Body of the air cylinder that governs a prosthetic knee's swing. Datum: its pivot pin's axis (y), z along the cylinder, x forward.

- Pin: 5.94 mm, fast in the body, between bush faces 28 mm apart.
- Piston: 27.6 mm, with a 27.94 mm guide ring and an O-ring; its lower face travels from z = 10.7 to 45.7.
- Return spring: 21.4 mm across, standing at z = 4.2.
- Cap: M30 × 1, reaching 7.4 mm below the top face at z = 67, with a 28 × 1.5 O-ring.
- Two air passages join the chambers, behind the bore. Each has an M6 × 0.5 needle from the top, closing a 2 mm hole at z = 53.5, and below it a sprung 3 mm ball over a pressed seat, 4.42 × 3 mm. In one passage the ball shuts on that seat and lets air up. In the other its spring stands on the seat, and the ball shuts on the edge of the body's own 2 mm hole at z = 42 and lets air down.

The frame leaves 40 mm across, 35 mm near the pin. Peak pressure is 18 bar. 1,000 a year.

Pressure hardly loads the wall: 1.8 MPa × 14 / 3 mm = 8 MPa. The 34 mm barrel comes from the cap's thread, which leaves 2 mm outside it, and the seal's recess, which leaves 1.5 mm. It also clears the frame by 0.5 mm a side at the foot.

I mill it from 6061, sound metal with no casting pores to leak, and hard anodise it so the seals run on a hard face.

The bore is 28 mm. Above z = 54.5 it opens to 29 mm, and the upper ports break out there. An 18° cone below leads the seal in, so it never crosses a port edge. A 21.8 mm seat centres the spring.

A 20 mm wide rib behind holds both passages, 9 mm apart. Each is bored in steps from below for ball and seat, and from above for the needle. Cross holes at z = 11.6 and 55.8 reach the chambers and are plugged at the back. An M3 set screw locks the pin.

The part in FreeCAD (millimetres):

```python
"""Cylinder body."""

import math

import FreeCAD as App
import Part
from FreeCAD import Vector

BOND = 0.05  # play of a bonded pin
LEAD = 0.3  # lead-in chamfer
BARREL_D, BODY_BOTTOM, BODY_TOP, BODY_EDGE_R = 34, 5, 67, 1
RIB_X, RIB_HALF, RIB_R, RIB_BLEND = -27, 10, 5.5, 8.5
EYE_R, EYE_HALF, TRUNNION_D = 6, 13.9, 6
PLINTH_W, PLINTH_R, PLINTH_Z = 25, 6.8, 3  # under the spring's well
EYE_SET_D = 3
EYE_SET_ANGLE = 250
BORE_D, BORE_FLOOR, WELL_D, WELL_FLOOR = 28, 10.2, 22.8, 4.2
RELIEF_Z, BORE_LEAD_ANGLE = 54.5, 18  # the upper ports open in the relieved bore above this, and a cone leads the seal in below them
COIL_SEAT = (21.8, 1.6)  # centres the lower end of the return spring, so that its coils stay clear of the well
LID_THREAD = 30
LID_PITCH = 1
LID_TAPPED = 8.6
LID_CORE_DEPTH = BODY_TOP - RELIEF_Z
LID_GLAND = (31, 2.2)
VALVE_X, VALVE_Y = -21, 4.5
NEEDLE_THREAD = 6
NEEDLE_PITCH = 0.5
NEEDLE_TAPPED = 4.8
NEEDLE_CORE_DEPTH = 5.7
NEEDLE_BORE = 5
NEEDLE_SEAT_Z = 53.5
NEEDLE_LEAD = 0.2  # eases the needle's O-ring into its bore
AIR_D = 2
AIR_PORTS = (11.6, 55.8)
CHECK_BORE = 4.4
CHECK_SEAT_Z = 35
CHECK_ROOM_D = 3.8
CHECK_ROOM = 7
CHECK_WAY = 5
CHECK_WAY_TO = 31.5
BLANK_D, BLANK_LENGTH = 6, 5  # set screws that close the valve bores


def polar(length, degrees):
    return length * math.cos(math.radians(degrees)), length * math.sin(math.radians(degrees))


BORE_LEAD = (LID_THREAD - LID_PITCH - BORE_D) / 2 / math.tan(math.radians(BORE_LEAD_ANGLE))
SIDES = (-1, 1)


def rim(circle, angle):
    """The point of a circle (u, v, r) at an angle in radians."""
    u, v, r = circle
    return Vector(u + r * math.cos(angle), v + r * math.sin(angle), 0)


def belt(circles):
    """A face whose outline runs anticlockwise round circles (u, v, r) as a belt would; r < 0 is a hollow, r = 0 a corner."""
    following = circles[1:] + circles[:1]
    outs, edges = [], []
    for (u0, v0, r0), (u1, v1, r1) in zip(circles, following):
        outs.append(math.atan2(v1 - v0, u1 - u0) - math.acos((r0 - r1) / math.hypot(u1 - u0, v1 - v0)))
    for circle, after, start, end in zip(circles, following, outs[-1:] + outs[:-1], outs):
        r = circle[2]
        if r:
            turn = (end - start) % (2 * math.pi) if r > 0 else -((start - end) % (2 * math.pi))
            edges.append(Part.Arc(rim(circle, start), rim(circle, start + turn / 2), rim(circle, end)).toShape())
        edges.append(Part.LineSegment(rim(circle, end), rim(after, end)).toShape())
    return Part.Face(Part.Wire(edges))


def barrel(d, start, end, x=0, y=0):
    """A round bore from start to end along z."""
    return Part.makeCylinder(d / 2, end - start, Vector(x, y, start))


def mouth(d, z, way, size=LEAD, x=0, y=0):
    """The chamfer of a bore that opens at z, upward (way 1) or downward."""
    return Part.makeCone(d / 2, d / 2 + size, size, Vector(x, y, z - way * size), Vector(0, 0, way))


def cylinder_outline():
    """The barrel and the valve rib behind it, seen along the axis."""
    blend_y = RIB_HALF + RIB_BLEND
    blend_x = -math.sqrt((BARREL_D / 2 + RIB_BLEND + 0.01) ** 2 - blend_y ** 2)
    return belt([(0, 0, BARREL_D / 2), (blend_x, blend_y, -RIB_BLEND), (RIB_X + RIB_R, RIB_HALF - RIB_R, RIB_R), (RIB_X + RIB_R, RIB_R - RIB_HALF, RIB_R), (blend_x, -blend_y, -RIB_BLEND)])


def cylinder_blank():
    outline = cylinder_outline().translated(Vector(0, 0, BODY_BOTTOM))
    blank = outline.extrude(Vector(0, 0, BODY_TOP - BODY_BOTTOM))
    ends = [e for e in blank.Edges if min(abs(e.CenterOfMass.z - z) for z in (BODY_BOTTOM, BODY_TOP)) < 0.01]
    blank = blank.makeFillet(BODY_EDGE_R, ends)

    u, v = PLINTH_W / 2 - PLINTH_R, EYE_HALF - PLINTH_R
    plinth = belt([(u, v, PLINTH_R), (-u, v, PLINTH_R), (-u, -v, PLINTH_R), (u, -v, PLINTH_R)])
    plinth = plinth.translated(Vector(0, 0, PLINTH_Z)).extrude(Vector(0, 0, BODY_BOTTOM - PLINTH_Z))
    blank = blank.fuse(plinth).removeSplitter()

    eye = belt([(0, 0, EYE_R), (EYE_R, PLINTH_Z, 0), (-EYE_R, PLINTH_Z, 0)])
    eye.rotate(Vector(0, 0, 0), Vector(1, 0, 0), 90)
    eye.translate(Vector(0, -EYE_HALF, 0))
    return blank.fuse(eye.extrude(Vector(0, 2 * EYE_HALF, 0))).removeSplitter()


body = cylinder_blank()
cuts = [Part.makeCylinder(TRUNNION_D / 2, 2 * EYE_HALF, Vector(0, -EYE_HALF, 0), Vector(0, 1, 0))]
dx, dz = polar(1, EYE_SET_ANGLE)
cuts.append(Part.makeCylinder(EYE_SET_D / 2, EYE_R + 1, Vector(0, 0, 0), Vector(dx, 0, dz)))
for d, floor in ((COIL_SEAT[0], WELL_FLOOR), (WELL_D, WELL_FLOOR + COIL_SEAT[1]), (BORE_D, BORE_FLOOR)):
    cuts.append(barrel(d, floor, BODY_TOP))
for d, depth in ((LID_THREAD - LID_PITCH, LID_CORE_DEPTH), (LID_THREAD, LID_TAPPED), LID_GLAND):
    cuts.append(barrel(d, BODY_TOP - depth, BODY_TOP))
cuts.append(Part.makeCone(BORE_D / 2, (LID_THREAD - LID_PITCH) / 2, BORE_LEAD, Vector(0, 0, RELIEF_Z - BORE_LEAD)))
cuts.append(mouth(LID_GLAND[0], BODY_TOP, 1))
# Two passages join the chambers: from below a blanking screw, the check valve, the needle's seat, its seal and its thread
for s in SIDES:
    y = s * VALVE_Y
    for d, top in ((BLANK_D, BODY_BOTTOM + BLANK_LENGTH + 0.4), (CHECK_WAY, CHECK_WAY_TO), (CHECK_BORE, CHECK_SEAT_Z), (CHECK_ROOM_D, CHECK_SEAT_Z + CHECK_ROOM), (AIR_D, NEEDLE_SEAT_Z)):
        cuts.append(barrel(d, BODY_BOTTOM, top, VALVE_X, y))
    cuts.append(mouth(CHECK_BORE, CHECK_WAY_TO, -1, (CHECK_WAY - CHECK_BORE) / 2, VALVE_X, y))
    for d, depth in ((NEEDLE_BORE, BODY_TOP - NEEDLE_SEAT_Z), (NEEDLE_THREAD - NEEDLE_PITCH, NEEDLE_CORE_DEPTH), (NEEDLE_THREAD, NEEDLE_TAPPED)):
        cuts.append(barrel(d, BODY_TOP - depth, BODY_TOP, VALVE_X, y))
    cuts.append(mouth(NEEDLE_BORE, BODY_TOP - NEEDLE_CORE_DEPTH, 1, NEEDLE_LEAD, VALVE_X, y))
    for z in AIR_PORTS:
        cuts.append(Part.makeCylinder((AIR_D + BOND) / 2, -WELL_D / 2 - (RIB_X - 1), Vector(RIB_X - 1, y, z), Vector(1, 0, 0)))
for tool in cuts:
    body = body.cut(tool)

result = body.removeSplitter()
Part.show(result)
```
